Each laboratory cabinet carries a plate on its front with the owner's name and the cell's data. Every order has a different text, and there are 20 a year.

The plate lies flat on a 1.5 mm steel panel that has clearance holes for M3 at ±130 mm across and ±85 mm up, measured from the plate's middle. M3x8 button-head screws with heads of 5.7 mm go in from the front, and nuts 2.4 mm high sit behind the panel. A field of at least 240 × 150 mm must stay free for the text.

Keep it within 350 × 250 mm. People brush past it and wipe it daily, so it must have no sharp edges. It carries no load.

With a new text on each order and only 20 plates a year, a plain blank that is lettered afterwards makes most sense. I laser-cut it from 2 mm 5052 aluminium, which stays flat between its four screws and does not rust if the coating is scratched.

The plate measures 280 × 190 mm, so each hole lies 10 mm from both edges and the screw heads sit well inside the corners. Between the heads about 254 × 164 mm stay free for lettering.

The holes are 3.4 mm for M3. An M3x8 passes 2 mm of plate and 1.5 mm of panel, which leaves 4.5 mm for the nut of 2.4.

The corners have a 2 mm radius. Tumbling breaks the cut edges before powder coating, so nothing catches a sleeve or a cloth.

The model, in FreeCAD:

```python
"""Name plate."""

import FreeCAD as App
import Part
from FreeCAD import Vector

CLEAR = {2: 2.4, 2.5: 2.9, 3: 3.4, 4: 4.5, 5: 5.5, 6: 6.6, 8: 9, 12: 13}
BADGE = (280, 190, 2)
BADGE_SCREW = (130, 85)


def grid(xs, ys):
    return [(x, y) for x in xs for y in ys]


def both(size):
    return -size, size


def holes(shape, d, points, z, depth):
    """Holes along z from the height z; a negative depth goes down."""
    base = z + min(depth, 0)
    return shape.cut([Part.makeCylinder(d / 2, abs(depth), Vector(x, y, base)) for x, y in points])


def plate(length, width, thickness, corner=2):
    box = Part.makeBox(length, width, thickness, Vector(-length / 2, -width / 2, 0))
    upright = [e for e in box.Edges if e.BoundBox.ZLength > thickness / 2]
    return box.makeFillet(corner, upright)


p = plate(*BADGE)
p = holes(p, CLEAR[3], grid(*map(both, BADGE_SCREW)), 0, BADGE[2])

result = p
Part.show(result)
```
